Electricians must be able to see and tighten 18 clamps on three live 400 V bars without touching metal, so the block that holds the bars needs a front; the bars, 25 mm wide, lie flush with the housing's 95 x 72 mm rim, at 32 mm pitch, except that from 7 mm above the block's centre upward they step down by 15 mm; they must be kept from lifting out. From the block's centre, each bar has M4 set screws 19 mm up (on its middle line and 8.5 mm either side) and 1 mm up (4.25 mm either side), and an M8 set screw 17 mm down, turned with 2 and 4 mm hexagon keys; loosened screws must not fall out; the housing takes 2.9 mm screws 16 mm either side of the centre, 32 mm above and below it. Fingers need at least 5.5 mm through air and 6.3 mm along surfaces from the bars; 1,000 a year, in air up to 55 C.

A plain 2 mm plate would hold the bars down, but a finger on it would be only 2 mm from live brass at nine of the key holes; the nine that are 19 mm up lie over the step, 15 mm further off. I therefore put a collar 4.5 mm high round each hole. Its rim is at least 2 + 4.5 = 6.5 mm from the bar, which meets both distances at the holes without making the whole plate that thick.

At the block's two sides a plain edge would miss both distances: the outer bars end 95/2 - 32 - 25/2 = 3 mm from the seam between cover and housing, where a finger can touch. Each 72 mm side therefore has a lip 0.8 mm thick, 68 mm long between the rounded corners, that reaches 4 mm down into a rebate in the outside of the housing's 2 mm wall. A finger at the lip's foot is 0.7 mm under the lip, 4 mm up behind it and 2 mm across the rim from the bar: 6.7 mm, which meets both distances. I ask the housing's designer for this rebate on both sides, 1 mm deep, 4.2 mm high and 68.4 mm long, midway along the wall; without it the cover doesn't seat.

The holes are 3 mm for the 2 mm key and 5.5 mm for the 4 mm key. Both are smaller than the screws beneath, so a loosened M4 or M8 stays in the block. The M4s 19 mm up have 15 mm of room above the bar, though, and can leave their threads: three turns open these clamps, and they must be turned no further. The holes widen slightly toward the front, which guides the key and lets the mould's pins draw. The collars' walls are 1.3 to 1.5 mm thick. They guard fingers, not the key: a steel key on a live screw is live too. The cover therefore misses the need to tighten clamps on live bars, and no shape of key hole would mend that. The way of working must change: the bars must be switched off and proved dead before any clamp is tightened.

Flame-retardant polycarbonate is clear, so every clamp can be inspected with the cover on. Moulding forms the 18 collars and the two lips with the plate. Between the lips the flat underside rests on the bars, and four 3.2 mm holes take the fixing screws.

CAD program (FreeCAD, mm):

```python
"""Distribution cover. It holds the bars in their seats; its collared holes pass a key, and keep the screws in."""

import math

import FreeCAD as App
import Part
from FreeCAD import Vector

BAR_H = 30
BAR_HALF = 25
BAR_PITCH = 32
BAR_BITE = 1
FEED_W = 95
FEED_L = 72
FEED_WALL = 2
FEED_SCREW_Y = 32
BAR_TIERS = [(BAR_HALF, 15, 7, 3), (7, BAR_H, 21, 2)]  # end, top, level and number of outlets; a key reaches the lower screws between the upper wires
BAR_OUTLET = 5.2
BAR_OUTLET_PITCH = 8.5
BAR_SCREW_INSET = 6
BAR_INLET_DEEP = 16
OUTLET_KEY_HOLE, INLET_KEY_HOLE = 3, 5.5
KEY_COLLAR_H, KEY_COLLAR_T = 4.5, 1.5  # at the key holes they keep a finger at least 6.5 from the bars, through the air and along the surface
LIP_T, LIP_H, LIP_L = 0.8, 4, 68  # in rebates of the housing's side walls, they keep a finger 6.7 from the outer bars
PASS = 3.2
ROOT_R = 0.5


def drafted(z, d, height, centres, taper):
    """Round solids from the level z, narrowing by the mould's draft."""
    end_r = d / 2 - height * math.tan(math.radians(taper))
    return [Part.makeCone(d / 2, end_r, height, Vector(x, y, z)) for x, y in centres]


def grid(pitch, count=(2, 2)):
    return [((i - (count[0] - 1) / 2) * pitch[0], (j - (count[1] - 1) / 2) * pitch[1]) for j in range(count[1]) for i in range(count[0])]


FEED_POLES = grid((BAR_PITCH, 0), (3, 1))
FEED_SCREWS = grid((BAR_PITCH, 2 * FEED_SCREW_Y))
BAR_OUTLETS = [(x, end, top, level) for end, top, level, count in BAR_TIERS for x, _ in grid((BAR_OUTLET_PITCH, 0), (count, 1))]
BAR_SCREWS = [(x, end - BAR_SCREW_INSET, level + BAR_OUTLET / 2 - BAR_BITE) for x, end, _, level in BAR_OUTLETS]  # x, y, tip
BAR_INLET_SCREW = (0, BAR_INLET_DEEP / 2 - BAR_HALF)

top = FEED_WALL + KEY_COLLAR_H
holes = {OUTLET_KEY_HOLE: [(pole + x, y) for pole, _ in FEED_POLES for x, y, _ in BAR_SCREWS], INLET_KEY_HOLE: [(pole, BAR_INLET_SCREW[1]) for pole, _ in FEED_POLES]}

cover = Part.makeBox(FEED_W, FEED_L, FEED_WALL, Vector(-FEED_W / 2, -FEED_L / 2, 0))
cover = cover.makeFillet(2, [e for e in cover.Edges if e.BoundBox.ZLength > FEED_WALL / 2])

collars = []
for d, centres in holes.items():
    collars += drafted(FEED_WALL, d + 2 * KEY_COLLAR_T, KEY_COLLAR_H, centres, taper=1)
# The lips under the two sides narrow downward by the mould's draft
lips, slope = [], LIP_H * math.tan(math.radians(1))
for side in (-1, 1):
    section = [(0, 0), (slope, -LIP_H), (LIP_T - slope, -LIP_H), (LIP_T, 0), (0, 0)]
    corners = [Vector(side * (FEED_W / 2 - inset), -LIP_L / 2, z) for inset, z in section]
    lips.append(Part.Face(Part.makePolygon(corners)).extrude(Vector(0, LIP_L, 0)))
cover = cover.multiFuse(collars + lips).removeSplitter()

# The roots of the collars are full circles on the top of the plate
roots = [e for e in cover.Edges if isinstance(e.Curve, Part.Circle) and e.isClosed() and abs(e.CenterOfMass.z - FEED_WALL) < 1e-3]
cover = cover.makeFillet(ROOT_R, roots)

cutters = [Part.makeCylinder(PASS / 2, FEED_WALL, Vector(x, y, 0)) for x, y in FEED_SCREWS]
for d, centres in holes.items():
    cutters += drafted(0, d, top, centres, taper=-1)
cover = cover.cut(cutters)

result = cover
Part.show(result)
```
